Please design the ring that joins a prosthetic forearm to its wrist coupling. x = 0 is the forearm's front edge, and the elbow lies at negative x.

Outside it sits the forearm's plastic neck, whose bore is just over 50 mm at the front and widens to 51.4 mm at x = -24. Inside it sits a steel coupling insert, 40.96 mm across and 21 mm long, put in from the front and flush at x = 0. The insert must not be pushed through, and a connector body 18 mm across stands out behind it. Three M3 screws come in radially at x = -6, at 35°, 155° and 275°; their tips keep the insert from turning under 3 N m.

Behind the insert, a 2.4 mm cable needs room for one coil about 30 mm across, shut off by a cap. The room ends at x = -43.5, where another cable crosses behind the cap. It sees sweat and rain. Yearly need: 150.

The insert needs a round, stiff seat and the screws need metal threads, so the ring is turned from 6061-T6 and anodised against sweat.

Its outside is 50 mm. Bonded over the neck's 24 mm it has π x 50 x 24 = 3,770 mm² of glue, so no screw has to carry the hand's load into the plastic. The front bore is 41 mm and 21 mm deep. It ends at a 2 mm thick shoulder with a 38 mm opening, which stops the insert and lets the connector through.

The wall round the insert is 4.5 mm, enough for M3 threads in the three radial holes. At 3 N m each screw tip takes 3 / (3 x 0.0205) = 49 N.

Behind the shoulder the bore opens to 45 mm and runs on to x = -41, which gives the cable coil its room and the cap a seat. Chamfers of 0.5 mm lead the insert in and the ring into the neck.

The part in build123d (millimetres):

```python
"""Wrist ring."""

import math
from build123d import *

RING_D, RING_LENGTH, RING_REAR_BORE = 50, 41, 45
COLLAR_SCREW_X = -6
COLLAR_SCREWS = (155, 275, 35)
INSERT_D = 41
INSERT_LENGTH = 21


def outline(corners, plane=Plane.XY):
    """A face through corners (u, v) or (u, v, radius)."""
    points, runs = [Vector(*c[:2]) for c in corners], []
    for k, (corner, p) in enumerate(zip(corners, points)):
        a, b = (points[k - 1] - p).normalized(), (points[(k + 1) % len(points)] - p).normalized()
        if len(corner) < 3:
            runs.append([p])
            continue
        half = math.radians(a.get_angle(b)) / 2
        back = corner[2] / math.tan(half)
        runs.append([p + a * back, p + (a + b).normalized() * (corner[2] / math.sin(half) - corner[2]), p + b * back])
    edges = []
    for run, following in zip(runs, runs[1:] + runs[:1]):
        if len(run) == 3:
            edges.append(Edge.make_three_point_arc(*run))
        if (run[-1] - following[0]).length > 1e-6:
            edges.append(Edge.make_line(run[-1], following[0]))
    face = Face(Wire(edges))
    return plane * (face if face.normal_at().Z > 0 else -face)


def half_section(profile):
    """The face that a lathe piece is revolved from: (radius, z) or (radius, z, corner radius)."""
    return outline(profile, Plane.XZ)


def round_arm(angle):
    """A frame on the forearm's axis whose +z points to that angle."""
    return Rot(angle - 90, 0, 0)


ALONG = Plane.YZ.location  # for round pieces: their z on the forearm's axis


def radial(x, angle, radius):
    """A frame on a radius of the wrist, z outward."""
    return round_arm(angle) * Pos(x, 0, radius)


def radial_holes(x, angles, radius):
    return [ALONG.inverse() * radial(x, a, radius) for a in angles]


WRIST_RING = [(INSERT_D / 2 + 0.5, 0), (RING_D / 2 - 0.5, 0), (RING_D / 2, -0.5), (RING_D / 2, 0.5 - RING_LENGTH), (RING_D / 2 - 0.5, -RING_LENGTH), (RING_REAR_BORE / 2, -RING_LENGTH),
              (RING_REAR_BORE / 2, -INSERT_LENGTH - 2), (INSERT_D / 2 - 1.5, -INSERT_LENGTH - 2), (INSERT_D / 2 - 1.5, -INSERT_LENGTH), (INSERT_D / 2, -INSERT_LENGTH), (INSERT_D / 2, -0.5)]

with BuildPart() as ring:
    revolve(half_section(WRIST_RING), Axis.Z)
    with Locations(radial_holes(COLLAR_SCREW_X, COLLAR_SCREWS, RING_D / 2)):
        Hole(1.5, 6)

result = ring.part
```
